Background: a saddle holds one gearmotor down in its cradle inside a small robot that gets rammed. Datum: the middle of this motor's seat in the cradle; x along the axle toward the wheel, y across, z up from the robot's floor; mm.

Requirements:
- Clamp a can 12 round with flats 10 apart, axis at z 8.5, x from -7.8 to 6
- Stand over the cradle's top at z 6, which has spigots of 4.4 diameter, 1.3 high, at y ±10.3
- M2 x 14 screws pass through the spigots into a floor 1.5 thick
- Keep the motor from sliding toward the wheel; its gearbox begins with a plate 12 wide, x 6 to 7, top at z 13.5; behind that it is open from above to the next plate at x 9, within y ±3.8, down to the gears that turn there: they reach z 12.7 at y ±3.3, but no higher than z 12.4 within y ±2
- The wheel turns from x 7 outward; only a recess of 17 diameter round the axle is free there
- Hold against 0.12 N m of stall torque
- Goes on from above
- 400 a year

The clamp must grip a can whose size varies a little, so I leave its foot 0.3 mm above the cradle. The screws close that gap, which springs the saddle onto the can and limits its strain. PA12 printed in powder bends that far and needs no mould.

It is 12 mm long, with 2 mm walls beside the can and 2.5 mm above it. Below the axis the mouth is straight, so it drops over the motor. The pockets for the spigots are 4.6 mm along the axle, which locates the saddle that way, and 5 mm across, where the can itself centres it. The screw ears end at z 11, so a 14 mm screw passes right through the floor's thread.

A hook 4 mm wide reaches over the gearbox's plate and drops 0.8 mm behind it, with 0.3 mm play. Its tip is then at z 12.7, 0.3 mm above the gears under its width. Its farthest corner is 7.4 mm from the axle, inside the recess's 8.5 mm.

The model, in CadQuery:

```python
"""Motor saddle. The hook points to +x, toward the wheel."""

import cadquery as cq

CORNER_R = 1
M2_CLEAR = 2.4
PRINT_PLAY = 0.2
MOTOR_W, MOTOR_H = 12, 10
PLATE_T = 1
AXLE_Z = 8.5
MOUNT_L, MOUNT_WALL, MOUNT_PLAY = 12, 2, 0.1
MOUNT_W = MOTOR_W + 2 * (MOUNT_PLAY + MOUNT_WALL)
MOUNT_TOP = 16
CRADLE_H = 6
SPIGOT_D, SPIGOT_H = 4.4, 1.3  # round each screw; locates the saddle
SPIGOT_SLOT_L = 5  # the saddle's pockets are long across the motor, whose can centres it that way
CLAMP_GAP = 0.3  # the screws shut it, which springs the saddle onto the can and limits its strain; drawn before tightening
EAR_APART, EAR_R, EAR_TOP = 20.6, 3.9, 11
HOOK_W, HOOK_T, HOOK_DROP, HOOK_PLAY, HOOK_ARM = 4, 1.3, 0.8, 0.3, 2  # catches the gearbox's rear plate, so that the motor cannot slide out


def can_section(grow=0):
    """The motor's round section with its two flats."""
    return (
        cq.Sketch()
        .circle(MOTOR_W / 2 + grow)
        .rect(2 * MOTOR_W, MOTOR_H + 2 * min(grow, 0), mode="i")
    )


def mount_plan(base, height):
    plane = cq.Workplane("XY", origin=(0, 0, base))
    slot = plane.slot2D(EAR_APART + 2 * EAR_R, 2 * EAR_R, 90).extrude(height)
    holes = plane.rarray(1, EAR_APART, 1, 2).circle(M2_CLEAR / 2).extrude(height)
    return (
        plane.rect(MOUNT_L, MOUNT_W).extrude(height)
        .union(slot)
        .edges("|Z")
        .filter(lambda e: abs(abs(e.Center().x) - EAR_R) < 0.01 and abs(e.Center().y) < MOUNT_W / 2 + 0.01)
        .fillet(CORNER_R)
        .cut(holes)
    )


foot, plate_top, hook_x = CRADLE_H + CLAMP_GAP, AXLE_Z + MOTOR_H / 2, MOUNT_L / 2 + PLATE_T + HOOK_PLAY
plan = mount_plan(foot, EAR_TOP - foot)
seat = (
    cq.Workplane("YZ", origin=(0, 0, AXLE_Z))
    .placeSketch(can_section(MOUNT_PLAY))
    .extrude(MOUNT_L, both=True)
)
mouth = cq.Workplane("XY").box(
    MOUNT_L, MOTOR_W + 2 * MOUNT_PLAY, AXLE_Z, centered=(True, True, False)
)  # straight mouth
pockets = (
    cq.Workplane("XY", origin=(0, 0, foot))
    .rarray(1, EAR_APART, 1, 2)
    .slot2D(SPIGOT_SLOT_L, SPIGOT_D + PRINT_PLAY, 90)
    .extrude(SPIGOT_H + PRINT_PLAY)
)  # for the cradle's spigots
hook = (
    cq.Workplane("XZ")
    .polyline([
        (MOUNT_L / 2, plate_top + MOUNT_PLAY),
        (hook_x, plate_top + MOUNT_PLAY),
        (hook_x, plate_top - HOOK_DROP),
        (hook_x + HOOK_T, plate_top - HOOK_DROP),
        (hook_x + HOOK_T, plate_top + MOUNT_PLAY + HOOK_ARM),
        (MOUNT_L / 2, plate_top + MOUNT_PLAY + HOOK_ARM),
    ])
    .close()
    .extrude(HOOK_W / 2, both=True)
)

saddle = (
    cq.Workplane("XY", origin=(0, 0, foot))
    .box(MOUNT_L, MOUNT_W, MOUNT_TOP - foot, centered=(True, True, False))
    .edges("|X and >Z")
    .fillet(CORNER_R)
    .union(plan)
    .cut(seat)
    .cut(mouth)
    .cut(pockets)
    .union(hook)
)

result = saddle
```
